- The part carries the outer length of a drone's arm and swings it back by 90 degrees for transport. Measure from the tube's axis at the joint face.
- Fixed half: two cheeks 20.1 mm apart round an upright 6 mm pin, 27.5 mm to one side in the plane of the face. The floor between the cheeks is round, with a radius of 18 mm about the axis, and may serve as the folded stop.
- Pin bushes: bronze, 6 x 8 x 8 mm, with 1 mm flanges above and below.
- Arm tube: 30 mm outside, with a hole for an M2.5 screw in its side toward the latch, 24 mm outboard of the face.
- Clamp screw: M5 with an 8.5 mm head, 26 mm below the axis, tightened to 4 kN. It swings down once undone by four turns of 0.8 mm.
- Latch: 10 mm thick, on a 4 mm upright pin 7 mm outboard and 26 mm to the other side.
- A 7 mm motor lead runs through the middle.
- Load at 420 mm: 122 N upward in flight, about 140 N downward in a hard landing.
- Weather: outdoors. Need: 360 a year.

A flat joint face and a hinge bore square to the tube decide whether the arm returns to the same place, so this is a milled part in 7075.

The knuckle is 18 mm high; with two bush flanges it fills 20 of the 20.1 mm gap. Its heel is square and reaches 9.5 mm from the pin, exactly the distance from the pin to the fixed half's floor. At 90 degrees the two meet and stop the arm.

The clamp screw enters a slot open below, and its head sits in a 1.5 mm deep recess. Four turns back it out by 3.2 mm, so it clears the recess and swings down, yet cannot slip out while tight.

The tube is bonded 37 mm deep. At the middle of that length the landing gives 140 N x 399 mm = 56 N m, a peak glue pressure of 6M/(dL²), about 8 MPa. The bore for the lead is 24 mm, with its edge rounded at the joint.

The part in CadQuery (millimetres):

```python
"""Fold tongue. The clamp screw draws the joint faces together with 4 kN, where full thrust pulls with 1.1. Undone by four turns, its head leaves the seat and swings down."""

import math
import cadquery as cq

SOCKET_D, SOCKET_BORE, CABLE_BORE, CABLE_EDGE, LEAD_IN = 35, 30.3, 24, 2, 0.5  # glass beads in the epoxy keep its line of 0.15 even
FLANGE_D = 44
FLANGE_T = 12
FLANGE_NOTCH = 18
FLANGE_CORNER = 2.6
TONGUE_SOCKET = 40
TUBE_STOP = 3
DOWEL_X = 24
HINGE_Y = 27.5
KNUCKLE_R = 6
TONGUE_H = 18
FOLD_BUSH_D, TUBE_PIN = 8, 2.5
CLAMP_Z = -26
CLAMP_LUG = (15, 6)
CLAMP_SLOT = 5.5
CLAMP_SEAT = (9, 1.5)
LATCH_X = 7
LATCH_Y = -26
LATCH_PIN = 4
LATCH_T = 10
LATCH_LUGS_H = 24.8
SIDES = (1, -1)  # above and below the knuckle


def polar(r, angle):
    return r * math.cos(math.radians(angle)), r * math.sin(math.radians(angle))


def socket_bore(mouth_x, stop_x, through_x, d=SOCKET_BORE):
    """The seat of a 30 mm tube, along x: lead-in, shoulder and cable way."""
    return (
        cq.Workplane("XY")
        .polyline([
            (mouth_x, 0),
            (mouth_x, d / 2 + LEAD_IN),
            (mouth_x - LEAD_IN, d / 2),
            (stop_x, d / 2),
            (stop_x, CABLE_BORE / 2),
            (through_x, CABLE_BORE / 2),
            (through_x, 0),
        ])
        .close()
        .revolve(360, (0, 0, 0), (1, 0, 0))
    )


def fold_flange(hinge_h):
    """A fold's flange seen along the arm: hinge lugs at +y, latch lugs at -y, the clamp screw's slotted lug below."""
    hinge_lug = cq.Workplane("XY").box(FLANGE_T, HINGE_Y + KNUCKLE_R, hinge_h, centered=(False, False, True))
    latch_lugs = (
        cq.Workplane("XY")
        .box(FLANGE_T, 5 - LATCH_Y, LATCH_LUGS_H, centered=(False, False, True))
        .translate((0, LATCH_Y - 5, 0))
        .edges("|X and <Y")
        .fillet(2)
    )
    clamp_lug = (
        cq.Workplane("XY")
        .box(FLANGE_T, CLAMP_LUG[0], CLAMP_LUG[1] - CLAMP_Z, centered=(False, True, False))
        .translate((0, 0, CLAMP_Z - CLAMP_LUG[1]))
        .edges("|X and <Z")
        .fillet(2)
    )
    clamp_slot = (
        cq.Workplane("YZ")
        .center(0, 1.5 * CLAMP_Z)
        .slot2D(CLAMP_SLOT - CLAMP_Z, CLAMP_SLOT, 90)
        .extrude(FLANGE_T)
    )
    flange = (
        cq.Workplane("YZ")
        .circle(FLANGE_D / 2)
        .extrude(FLANGE_T)
        .union(hinge_lug)
        .union(latch_lugs)
        .union(clamp_lug)
        .cut(clamp_slot)
    )

    def on_rim(e):
        c = e.Center()
        return abs(math.hypot(c.y, c.z) - FLANGE_D / 2) < 0.01 and c.y < FLANGE_NOTCH - 1

    flange = flange.edges("|X").filter(on_rim).fillet(FLANGE_CORNER)

    latch_notch = (
        cq.Workplane("YZ")
        .center(-FLANGE_NOTCH - 15, 0)
        .rect(30, LATCH_T + 0.3)
        .extrude(FLANGE_T)
        .edges("|X")
        .fillet(FLANGE_CORNER)
    )
    hinge_root = cq.Workplane("XY").box(
        FLANGE_T, FLANGE_NOTCH + FLANGE_CORNER, hinge_h + 2 * FLANGE_CORNER + 1, centered=(False, False, True)
    )
    shoulders = (
        cq.Workplane("YZ")
        .polyline([
            (FLANGE_NOTCH, -hinge_h / 2 - 4),
            (FLANGE_NOTCH, hinge_h / 2 + 4),
            polar(FLANGE_D / 2, 48),
            polar(FLANGE_D / 2, -48),
        ])
        .close()
        .extrude(FLANGE_T)
    )
    flange = flange.cut(latch_notch).union(hinge_root).union(shoulders)
    for s in SIDES:
        flange = flange.cut(
            cq.Workplane("YZ")
            .center(FLANGE_NOTCH + 15, s * (hinge_h / 2 + 15))
            .rect(30, 30)
            .extrude(FLANGE_T)
            .edges("|X")
            .fillet(FLANGE_CORNER)
        )
    return flange


def fold_half(hinge_h, reach, socket, stop, pin_hole, screw_x):
    """The joint face is x = 0, and the socket runs toward +x."""
    # the square heel meets the fork's floor when the arm is folded
    heel = (
        cq.Workplane("XY")
        .moveTo(0, HINGE_Y + KNUCKLE_R)
        .lineTo(-reach, HINGE_Y + KNUCKLE_R)
        .lineTo(-reach, HINGE_Y)
        .tangentArcPoint((KNUCKLE_R - reach, HINGE_Y - KNUCKLE_R), relative=False)
        .lineTo(0, HINGE_Y - KNUCKLE_R)
        .close()
        .extrude(hinge_h / 2, both=True)
    )
    half = (
        fold_flange(hinge_h)
        .union(heel)
        .union(cq.Workplane("YZ").circle(SOCKET_D / 2).extrude(socket))
        .cut(socket_bore(socket, stop, -1))
    )
    half = (
        half.edges("%CIRCLE")
        .filter(lambda e: e.Center().Length < 0.01 and abs(e.radius() - CABLE_BORE / 2) < 0.01)
        .fillet(CABLE_EDGE)
    )
    hinge_pin = cq.Workplane("XY").center(0, HINGE_Y).circle(pin_hole / 2).extrude(FLANGE_D, both=True)
    latch_pin = cq.Workplane("XY").center(LATCH_X, LATCH_Y).circle(LATCH_PIN / 2).extrude(FLANGE_D, both=True)
    tube_pin = cq.Workplane("XZ").center(screw_x, 0).circle(TUBE_PIN / 2).extrude(SOCKET_D / 2 + 1)
    return half.cut(hinge_pin).cut(latch_pin).cut(tube_pin)


tongue = fold_half(TONGUE_H, HINGE_Y - FLANGE_NOTCH, TONGUE_SOCKET, TUBE_STOP, FOLD_BUSH_D, DOWEL_X)
clamp_seat = (
    cq.Workplane("YZ", origin=(FLANGE_T, 0, CLAMP_Z))
    .circle(CLAMP_SEAT[0] / 2)
    .extrude(-CLAMP_SEAT[1])
)

result = tongue.cut(clamp_seat)
```
